We need the upright piece that carries each column's force through the corner of a machine's base frame. Take its own vertical axis as datum, with x and y pointing out of the machine.

Above it is the deck's underside, 150 mm over a sole plate 236 mm square that is centred on the axis. The column stands at (−20, −20), and a 36 mm tie rod runs down through the same point, so the piece sees 100 kN of clamping plus about 10 kN of weight. A beam 120 mm wide butts against its −y side, from x = −30 to +90. A diagonal brace butts against its −x side, from y = −10 to +90. Both are 150 mm high and are welded on, as are deck and sole. Eight pieces a year; dry hall.

This is a short post in compression with a rod through it, so a hollow square does the job: a length of S235 tube, 220 × 220 × 10 mm, sawn square at 150 mm. It needs no other cut.

The width comes from the two members that butt against it. Both reach 90 mm from the axis. With outer corner radii of 20 mm, as drawn, a 220 mm face is flat out to exactly 90 mm, and both weld gaps stay closed. Cold-formed tube with this wall may come with radii up to 30 mm; the outer edge of each member then stands up to 1.7 mm off, and the weld there must be made larger by that gap. It also leaves 8 mm of the sole showing for a fillet weld, except where the beam and the brace cover it; the weld stops short of both, so that they can seat.

The wall area is about 220² − 200² = 8,400 mm², so 110 kN gives 13 MPa on average. The load stands 20 mm off the axis both ways, which adds about 8 MPa of bending at the inner corner: 21 MPa in all, far below the 235 MPa at which S235 yields. The tie rod passes well clear of the walls. Paint waits until the frame is welded.

The part in CadQuery (millimetres):

```python
"""Corner box."""

import cadquery as cq

BEAM_H, BEAM_WALL = 150, 10
CORNER_W = 220


def tube_section(width, depth, wall):
    outer = cq.Sketch().rect(width, depth).vertices().fillet(2 * wall).reset()
    inner = cq.Sketch().rect(width - 2 * wall, depth - 2 * wall).vertices().fillet(wall).reset()
    return outer.face(inner, mode="s")


result = cq.Workplane("XY").placeSketch(tube_section(CORNER_W, CORNER_W, BEAM_WALL)).extrude(BEAM_H)
```
